A robot's gripper has to take drinks cans, 66 mm across, by approaching along its own axis. Design the finger; two identical ones face each other, 600 a year in all.

Measure along the tool from the ledge on the jaw, and across from the gripper's middle line. The jaw is 12 mm wide. Its mounting face lies 10 mm off the middle when shut and ends 22 mm from the ledge. It has M5 threads at 6 and 16 mm, 9.5 mm deep.

The can's centre is at 109 mm. A rubber lining, 3 mm thick and 20 mm wide, is glued in. It touches the can from 66 to 172 degrees, counted from the forward direction. The jaw grips 1.5 mm before it is shut, and opens 5.5 mm from there.

Force is 90 N at most, on a can of up to 0.6 kg. Dry, indoors.

The finger is a flat shape of one thickness, so it is milled from 20 mm aluminium bar, as wide as the lining, and painted.

The cradle has a radius of 36 mm, which is the can plus the lining. It ends about 63 degrees from the forward direction, so it reaches round the can's far side. When the jaw is open, the lining's end stands 33 x sin 66° + 5.5 = 35.6 mm off the middle and passes the 33 mm can with 2.6 mm to spare.

The cradle's wall is 7 mm. With 90 N through the can's centre, about 24 mm ahead of the weakest section, it sees 2,160 / (20 x 7² / 6) = 13 MPa, far below what 6061-T6 takes.

The root is 27 mm thick over the jaw. Two M5 x 20 screws sink 15 mm into the back, clamp 12 mm and leave 8 mm in the jaw's thread. Past the jaw the finger steps in to 0.5 mm from the middle, so a pair can shut without touching.

The part in FreeCAD (millimetres):

```python
"""Finger."""

import math
import FreeCAD as App
import Part
from FreeCAD import Vector

CLEARANCE = {2: 2.4, 2.5: 2.9, 3: 3.4, 4: 4.5, 5: 5.5, 6: 6.6, 8: 9}  # ISO 273, medium
TOOL_PLATE = 22
ADAPTER_LONG = 60
GRIPPER = (34, 52, 55)
GRIPPER_GUIDE = (24, 64, 16)
JAW = (12, 10, 30)
JAW_SCREWS = (14, 24)
FINGER_THICK, FINGER_START, FINGER_BACK, FINGER_PAD = 20, 161, 37, 3
CAN = dict(d=66, at=270, wall=7, tip=62, heel=190, waist=(208, 30), blend=15)
GRIP = 1.5  # the stroke that each jaw has left when its lining meets the can


def edge_at(shape, x, y):
    """The upright edge at (x, y)."""
    return min(shape.Edges, key=lambda e: e.CenterOfMass.distanceToPoint(Vector(x, y, 0)))


def profile(points):
    """A plate with a closed outline through (x, y) corners; a third number rounds that corner."""
    corners = [Vector(p[0], p[1], -FINGER_THICK / 2) for p in points]
    plate = Part.Face(Part.makePolygon(corners + corners[:1])).extrude(Vector(0, 0, FINGER_THICK))
    for x, y, size in (p for p in points if len(p) > 2):
        plate = plate.makeFillet(size, [edge_at(plate, x, y)])
    return plate


GRIPPER_AT = TOOL_PLATE + ADAPTER_LONG
JAW_AT = GRIPPER_AT + GRIPPER[2] + GRIPPER_GUIDE[2]


def finger_body(held):
    """x from the face of the robot's tool flange, which puts the jaw's ledge at x = 161; y from the middle of the shut gripper."""
    at, wall, waist = held["at"], held["wall"], held["waist"][1]
    cradle = held["d"] / 2 + FINGER_PAD
    body = profile([(FINGER_START, JAW[1]), (JAW_AT + JAW[2] + 6, JAW[1], 5.5), (JAW_AT + JAW[2] + 6, 0.5), (at, 0.5), (at, waist),
                    (*held["waist"], 30), (held["heel"], FINGER_BACK, 20), (FINGER_START, FINGER_BACK)])
    middle = Vector(at, -GRIP, -FINGER_THICK / 2)
    body = body.fuse(Part.makeCylinder(cradle + wall, FINGER_THICK, middle))
    body = body.cut(Part.makeCylinder(cradle, FINGER_THICK, middle))
    tip = math.radians(held["tip"])
    x, y = 2 * cradle * math.cos(tip), 2 * cradle * math.sin(tip)
    body = body.common(profile([(0, 0.5), (at, 0.5), (at + x, y), (0, y)])).removeSplitter()
    blend_x = at - math.sqrt((cradle + wall) ** 2 - (waist + GRIP) ** 2)
    body = body.makeFillet(held["blend"], [edge_at(body, blend_x, waist)])
    return body.makeFillet(wall - 3, [max(body.Edges, key=lambda e: e.CenterOfMass.x)])


def finger_holes():
    """The metal that the screw holes take away."""
    tools = []
    for x in JAW_SCREWS:
        top = Vector(JAW_AT + x, FINGER_BACK + 0.5, 0)
        tools.append(Part.makeCylinder(CLEARANCE[5] / 2, FINGER_BACK - JAW[1] + 1, top, Vector(0, -1, 0)))
        tools.append(Part.makeCylinder(9 / 2, 15 + 0.5, top, Vector(0, -1, 0)))
    return tools


held = CAN

part = finger_body(held)
for tool in finger_holes():
    part = part.cut(tool)

result = part
Part.show(result)
```
